The gantry of a desktop engraver runs front to back on two parallel guide bars, and this is one of them. It carries two ball bushes of 12 mm bore and spans two end plates, 10 mm thick, whose facing surfaces are 280 mm apart; each plate has a pocket for the bar, 12 mm across and 2 mm deep, with a 5.5 mm hole on the same axis through to the outside. The worst load is about 70 N across the bar at mid-span, the bushes travel at up to 2,000 mm/min in dry, dusty workshop air, and 400 bars are needed a year.

Balls run directly on this bar, so it has to be hard and ground. Hardened 12 mm shafting comes that way, and only the ends need work: saw, face, chamfer 0.5 mm and tap.

The length is 280 + 2 × 2 = 284 mm, from pocket floor to pocket floor. The body is drawn 0.02 mm under 12 mm, so it slips into the pockets.

Strength is no issue: 70 × 280 / 4 = 4,900 N mm on a section modulus of 170 mm³ is 29 MPa. Bending matters more. With hinged ends the middle sags 70 × 280³ / (48 × 210,000 × 1,018) = 0.15 mm.

An M5 thread in each end lets a screw draw the bar against the pocket's floor. A 20 mm screw passes 8 mm of plate and leaves 12 mm in the bar, so the thread is 15 mm deep.

The model, in FreeCAD:

```python
"""Y rod."""

import FreeCAD as App
import Part
from FreeCAD import Vector

EDGE = 0.5  # chamfer on the bar's ends
PITCH = {3: 0.5, 4: 0.7, 5: 0.8, 6: 1, 8: 1.25}  # ISO metric coarse
CORE = {3: 2.5, 4: 3.3, 5: 4.2, 6: 5, 8: 6.8}
ROD_D, ROD_POCKET, ROD_THREAD = 12, 2, 15  # depth of pocket and thread
SHAFT_PLAY = 0.02  # comes off whatever slips into a seat
BED_L = 280
UP = Vector(0, 0, 1)
DOWN = Vector(0, 0, -1)


def hole(shape, places, d, depth):
    for point, direction in places:
        shape = shape.cut(Part.makeCylinder(d / 2, depth, point, direction))
    return shape


def drilled_depth(m, depth):
    return depth + 2 * PITCH[m]


def tapped(shape, places, m, depth):
    """A blind thread, and the tap drill's hole under it."""
    shape = hole(shape, places, m, depth)
    return hole(shape, places, CORE[m], drilled_depth(m, depth))


length = BED_L + 2 * ROD_POCKET

bar = Part.makeCylinder((ROD_D - SHAFT_PLAY) / 2, length, Vector(0, 0, -length / 2))
bar = bar.makeChamfer(EDGE, [e for e in bar.Edges if isinstance(e.Curve, Part.Circle)])
ends = [(Vector(0, 0, length / 2), DOWN), (Vector(0, 0, -length / 2), UP)]
bar = tapped(bar, ends, 5, ROD_THREAD)

result = bar
Part.show(result)
```
